This gear drives the output wheel of a steering servo, so it takes the hardest tooth load of any intermediate gear. Zero height is the face on which it stands.

- Runs on a fixed ground pin of 1.49 mm.
- Stands on the plain nose of the first gear, 2.28 mm across, which turns on the same pin, the same way and 14.5 times as fast.
- Driven by a 12-tooth pinion, module 0.2, shift +0.5, centre 6.0 mm away, from −0.3 to 1.6 mm; reduce 4:1. Backlash 0.024 mm, 0.008 of it from that pinion.
- Drives a 31-tooth wheel, module 0.3, shift −0.5, centre 6.3 mm away, from 1.8 to 4.5 mm; this gear's teeth give 0.008 mm of backlash.
- Fixed thrust boss above, at 4.7 mm; 0.1 mm end play.
- At stall: 33 N in, 88 N out, reversing with knocks.
- Greased, dusty surroundings.
- The hob stops at module 0.3; holes under 2 mm cannot be reamed or ground.
- Yearly need: 12,000.

An 88 N tooth load at module 0.3 calls for hardened steel: over the 2.7 mm of contact, 88 / (2.7 × 0.3) is 109 MPa before the tooth's form factor. The input wheel has finer teeth but only 33 N, and a face of 1.5 mm brings it to 110 MPa, about the same.

The centres give 48 teeth for the wheel and 11 for the pinion. The wheel is too fine for the hob, so both are moulded as one in 16MnCr5, sized in the bore and case-hardened.

A shift of +0.5 frees the 11 teeth of undercut and thickens their roots. It also leaves a rim of 0.68 mm round the 1.5 mm bore, slightly more than the tooth's depth. The tips are topped to keep a land.

The pinion's teeth run from the wheel's face to 4.5 mm, the top of the output wheel. A plain nose above them meets the thrust boss, so no tooth edge rubs on it.

The part in build123d (millimetres):

```python
"""Third gear. Runs on the gear pin, on top of the first gear"""

import math
from build123d import *

SNUG_PLAY = 0.02
LEAD_IN = 0.15
STAGES = [(0.2, 9, 48, 0.7), (0.2, 13, 47, 0.8), (0.2, 12, 48, 1.5), (0.3, 11, 31, 2.7)]
PRESSURE_ANGLE, SHIFT = 20, 0.5  # pinions are shifted out, wheels in
BACKLASH = [0.04, 0.03, 0.024, 0.016]  # by stage: widest at the motor, where a tight mesh would stall it and play hardly reaches the horn
PINION_THINNING = 0.008  # the wheels' teeth give the rest of the backlash
TOPPING, ROOT_ROUNDING = 0.1, 0.25  # in modules; pinions of under 12 teeth are topped to keep a land
WHEEL_Z = [18.6, 20.8, 21.9, 23.7]
GEAR_TOP = [WHEEL_Z[2], 23.6, 26.5]
GEAR_NOSE = 0.1  # a plain thrust face above each pinion's teeth
GEAR_BORE = [1.5, 1, 1.5]
PIN_BOSS_TOP = 19.7
BELL_D, BELL_BORE, BELL_TOP = 4.6, 3.2, 20.4  # the first gear's hollow hub, over the pin's boss
UP = (Align.CENTER, Align.CENTER, Align.MIN)


def level(z):
    return Plane.XY.offset(z)


def polar(radius, angle):
    return radius * math.cos(math.radians(angle)), radius * math.sin(math.radians(angle))


def from_below(x, y, z):
    return Plane((x, y, z), z_dir=(0, 0, -1))


def tip_diameter(module, teeth, shift):
    return module * (teeth + 2 + 2 * shift - (2 * TOPPING if teeth < 12 else 0))


def root_diameter(module, teeth, shift):
    return module * (teeth - 2.5 + 2 * shift)


def flank(module, teeth, shift, thinning):
    """One flank from the root's rounding to the tip, as (radius, angle from the tooth's middle): radial under the base circle, then three points of the involute."""
    pressure = math.radians(PRESSURE_ANGLE)
    base = module * teeth / 2 * math.cos(pressure)
    root = root_diameter(module, teeth, shift) / 2 + ROOT_ROUNDING * module
    tip = tip_diameter(module, teeth, shift) / 2
    at_base = (math.pi / 2 + 2 * shift * math.tan(pressure) - thinning / module) / teeth + math.tan(pressure) - pressure
    start = max(base, root)
    rolls = [(r, math.acos(base / r)) for r in (start, (start + tip) / 2, tip)]
    points = [(r, math.degrees(at_base - math.tan(roll) + roll)) for r, roll in rolls]
    return [(root, points[0][1]), *points] if root < base else points


def gear_outline(module, teeth, shift, thinning=PINION_THINNING):
    """Spur teeth, with one tooth on +x."""
    side, pitch = flank(module, teeth, shift, thinning), 360 / teeth
    (root, foot), (tip, land) = side[0], side[-1]
    with BuildSketch(mode=Mode.PRIVATE) as outline:
        with BuildLine(mode=Mode.PRIVATE) as tooth:
            for hand in (-1, 1):
                points = [polar(r, hand * angle) for r, angle in side]
                ThreePointArc(points[-3:])
                if len(points) > 3:
                    Line(points[:2])
            ThreePointArc([polar(tip, angle) for angle in (-land, 0, land)])
            ThreePointArc(polar(root, foot), polar(root_diameter(module, teeth, shift) / 2, pitch / 2), polar(root, pitch - foot))
        make_face([edge.rotate(Axis.Z, k * pitch) for k in range(teeth) for edge in tooth.edges()])
    return outline.sketch


bore = GEAR_BORE[2]
number = 2
bore = bore
bell = False

(module, _, teeth, face), (pinion_module, pinion_teeth, _, _) = STAGES[number:number + 2]
length = GEAR_TOP[number] - WHEEL_Z[number]
thrust_face = PIN_BOSS_TOP - WHEEL_Z[number] if bell else 0
with BuildPart() as gear:
    with BuildSketch():
        add(gear_outline(module, teeth, -SHIFT, BACKLASH[number] - PINION_THINNING))
    extrude(amount=face)
    with BuildSketch(level(face)):
        add(gear_outline(pinion_module, pinion_teeth, SHIFT))
    extrude(amount=length - GEAR_NOSE - face)
    Cylinder((root_diameter(pinion_module, pinion_teeth, SHIFT) - SNUG_PLAY) / 2, length, align=UP)
    if bell:
        Cylinder(BELL_D / 2, BELL_TOP - WHEEL_Z[number], align=UP)
        Cylinder(BELL_BORE / 2, thrust_face, align=UP, mode=Mode.SUBTRACT)
    with Locations(from_below(0, 0, thrust_face)):
        CounterSinkHole(bore / 2, GEAR_BORE[number] / 2 + LEAD_IN / 2, length)

result = gear.part
```
